Ten identical wheels guide and carry the tracks of a 3 kg indoor robot.

- Each runs on two 626 ball bearings (6 x 19 x 6 mm) with a spacer between their inner rings, 4 mm long and 9 mm across. The set is clamped on an M6 axle.
- The bearings' outer faces are 16 mm apart, and a plain spacer stands against the inner one.
- The road wheels' axles are 23 mm above the floor. The track takes up 4.5 mm of that.
- The track's guide horns leave 16.8 mm between them.
- Load: about 5 N on a road wheel, up to 40 N on an idler when the track jams.
- Speed: about 200 rpm.
- The wheel must not creep along its bearings.
- Needed: 10,000 a year.

Ten thousand a year pays for a mould, so the wheel is ABS. The axle's height less the track gives a radius of 18.5 mm. A width of 16 mm leaves 0.4 mm to each row of horns.

A solid wheel would sink as it cools. I core it from the inner face and leave a 2.5 mm rim, a 2.5 mm outer face, a hub of about 2.2 mm and six ribs of 1.3 mm. The outside has 1° of draft.

A moulded seat is tapered and not round enough for a bearing. Each is cored at 18.4 mm and then bored to 18.94 mm, a light press on the 19 mm ring. The seats are 6 mm deep and end on a shoulder for the outer ring, so the wheel is captive between its two bearings. The web between them stands 0.5 mm clear of the inner rings, and its 9.5 mm hole keeps the spacer central while the axle goes in.

CAD program (FreeCAD, mm):

```python
"""Wheel. z = 0 is the inner face, from which it is cored out."""

import math

import FreeCAD as App
import Part
from FreeCAD import Vector

DRAFT = 1
WHEEL_D, WHEEL_WIDTH, WHEEL_WALL = 37, 16, 2.5
BEARING = (6, 19, 6)  # 626: bore, outside, width
WHEEL_SEAT, WHEEL_SEAT_DEPTH, WHEEL_SEAT_CORED = BEARING[1] - 0.06, BEARING[2], 18.4  # bored after moulding
HUB_SPACER_D, WEB_RELIEF, WEB_LEAD_IN = 9, 0.5, 0.4  # the web between the seats centres the spacer and stands clear of the inner rings


def wheel_pockets(depth, taper):
    inset = depth * math.tan(math.radians(taper))
    outer = WHEEL_D / 2 - WHEEL_WALL
    inner = BEARING[1] / 2 + WHEEL_WALL - 0.3
    ring = Part.makeCone(outer, outer - inset, depth).cut(Part.makeCone(inner, inner + inset, depth))

    # three ribs right across make the six spokes, thicker towards the floor
    x, y = -WHEEL_D / 2, 1.3 / 2
    section = Part.makePolygon([
        Vector(x, -y, 0),
        Vector(x, y, 0),
        Vector(x, y + inset, depth),
        Vector(x, -y - inset, depth),
        Vector(x, -y, 0),
    ])
    rib = Part.Face(section).extrude(Vector(WHEEL_D, 0, 0))
    return ring.cut([rib.rotated(Vector(0, 0, 0), Vector(0, 0, 1), angle) for angle in (0, 60, 120)])


bored = True

rim, hub, floor = WHEEL_D / 2, BEARING[1] / 2, WHEEL_WIDTH - WHEEL_WALL
web, waist = WHEEL_SEAT_DEPTH + WEB_RELIEF, HUB_SPACER_D / 2 + 0.25

wheel = Part.makeCone(rim, rim - WHEEL_WIDTH * math.tan(math.radians(DRAFT)), WHEEL_WIDTH)
wheel = wheel.makeFillet(0.6, [e for e in wheel.Edges if e.CenterOfMass.z > WHEEL_WIDTH - 0.01])
wheel = wheel.cut(wheel_pockets(floor, 0.6))

mouth, foot = (WHEEL_SEAT / 2, WHEEL_SEAT / 2) if bored else (WHEEL_SEAT_CORED / 2 + 0.08, WHEEL_SEAT_CORED / 2)
seat = [(0, 0), (hub + 0.5, 0), (mouth, hub + 0.5 - mouth), (foot, WHEEL_SEAT_DEPTH)]  # a lead-in, then the seat of a 626 bearing; the wheel is captive between its two
seat += [(hub - 1.4, WHEEL_SEAT_DEPTH), (hub - 1.5, web)]  # the outer ring's shoulder
guide = [(waist + 0.05, web), (waist, WHEEL_WIDTH - web - WEB_LEAD_IN), (waist + WEB_LEAD_IN, WHEEL_WIDTH - web)]
profile = seat + guide + [(r, WHEEL_WIDTH - z) for r, z in seat[::-1]]
points = [Vector(r, 0, z) for r, z in profile]
bore = Part.Face(Part.makePolygon(points + points[:1])).revolve(Vector(0, 0, 0), Vector(0, 0, 1), 360)
wheel = wheel.cut(bore)

result = wheel
Part.show(result)
```
